Heavy battery units in a 19-inch rack need something to rest on. One of these runs front to back on each side, 18,000 a year in all.

Across the rack, the two mounting surfaces face each other 496 mm apart. Each side has two, one on the front post and one on the rear, which take an M6 cage nut at the middle of any 44.45 mm unit. The nuts are 300 mm apart front to back, and 250 mm when the rack is shortened. The space between the posts' front and rear flanges, less the equipment's own cage nuts, is then 335 mm.

The unit carried is up to 450 mm wide, weighs 40 kg and slides in from the front. A full-height unit may sit directly below; its top stops 0.4 mm short of the unit boundary. Indoor use. The same rail should fit left and right.

An angle does this with one bend. It is 1.5 mm S235, 334 mm long, so it still fits when the rack is shortened. The upright leg is 34 mm high and the ledge 56 mm wide, which puts 33 mm under each side of a 450 mm unit.

Slots 70 x 6.6 mm, centred 124 mm either side of the middle, take the screws at both settings. They sit 22.4 mm above the underside, so the ledge hangs 0.2 mm below the unit boundary and clears the unit beneath by 0.2 mm.

With the load at the ledge's tip, 196 N x 53 mm over 125 mm³ gives 83 MPa along the bend. Stress near the two screws will be higher and needs a load test.

The ledge's corners are clipped 10 mm, and it has a short slot near each end. The rail is symmetrical end to end, so one progressive die makes both sides.

The model, in FreeCAD:

```python
"""Support rail."""

import FreeCAD as App
import Part
from FreeCAD import Vector

LIGHT_T = 1.5
CLEAR = 6.6
U = 44.45
SLOT_W = 7
RAIL_L, RAIL_H, RAIL_W, RAIL_CLIP, RAIL_CORNER = 334, 34, 56, 10, 3
LEDGE_DROP = 0.2  # of its underside below a unit's boundary: gear in the unit beneath stops 0.4 short of that
RAIL_SLOT_L, RAIL_SLOT_Y, RAIL_SLOT_Z = 70, 124, U / 2 + LEDGE_DROP
LEDGE_SLOT_L, LEDGE_SLOT_IN, LEDGE_SLOT_Y = 25, 18, 133
RAIL_OUTLINE = [
    (-RAIL_W, 0),
    (0, 0),
    (0, RAIL_H),
    (-LIGHT_T, RAIL_H),
    (-LIGHT_T, LIGHT_T),
    (-RAIL_W, LIGHT_T),
]


def edges_at(shape, *midpoints):
    """Edges of the shape that have their middle at one of the points."""
    return [e for e in shape.Edges if any(e.CenterOfMass.isEqual(p, 1e-4) for p in midpoints)]


def slot(centre, length, width, across, depth):
    """Slot along Y, its width along the unit vector across, extruded by the vector depth."""
    side = across * (width / 2)
    end = Vector(0, (length - width) / 2, 0)
    tip = Vector(0, length / 2, 0)
    a, b = centre - end + side, centre + end + side
    c, d = centre + end - side, centre - end - side
    outline = [
        Part.LineSegment(a, b),
        Part.Arc(b, centre + tip, c),
        Part.LineSegment(c, d),
        Part.Arc(d, centre - tip, a),
    ]
    return Part.Face(Part.Wire([g.toShape() for g in outline])).extrude(depth)


# The folded sheet, with its bend rounded inside and out
points = [Vector(x, -RAIL_L / 2, z) for x, z in RAIL_OUTLINE]
rail = Part.Face(Part.makePolygon(points + points[:1])).extrude(Vector(0, RAIL_L, 0))
rail = rail.makeFillet(LIGHT_T, edges_at(rail, Vector(-LIGHT_T, 0, LIGHT_T)))
rail = rail.makeFillet(2 * LIGHT_T, edges_at(rail, Vector(0, 0, 0)))

# Corners of the ledge and of the upright
ledge_corners = [Vector(-RAIL_W, y, LIGHT_T / 2) for y in (-RAIL_L / 2, RAIL_L / 2)]
rail = rail.makeChamfer(RAIL_CLIP, edges_at(rail, *ledge_corners))
upright_corners = [Vector(-LIGHT_T / 2, y, RAIL_H) for y in (-RAIL_L / 2, RAIL_L / 2)]
rail = rail.makeFillet(RAIL_CORNER, edges_at(rail, *upright_corners))

rail_slots = [
    slot(Vector(0, y, RAIL_SLOT_Z), RAIL_SLOT_L, CLEAR, Vector(0, 0, 1), Vector(-LIGHT_T, 0, 0))
    for y in (-RAIL_SLOT_Y, RAIL_SLOT_Y)
]
ledge_slots = [
    slot(Vector(-LEDGE_SLOT_IN, y, 0), LEDGE_SLOT_L, SLOT_W, Vector(1, 0, 0), Vector(0, 0, LIGHT_T))
    for y in (-LEDGE_SLOT_Y, LEDGE_SLOT_Y)
]

result = rail.cut(rail_slots + ledge_slots)
Part.show(result)
```
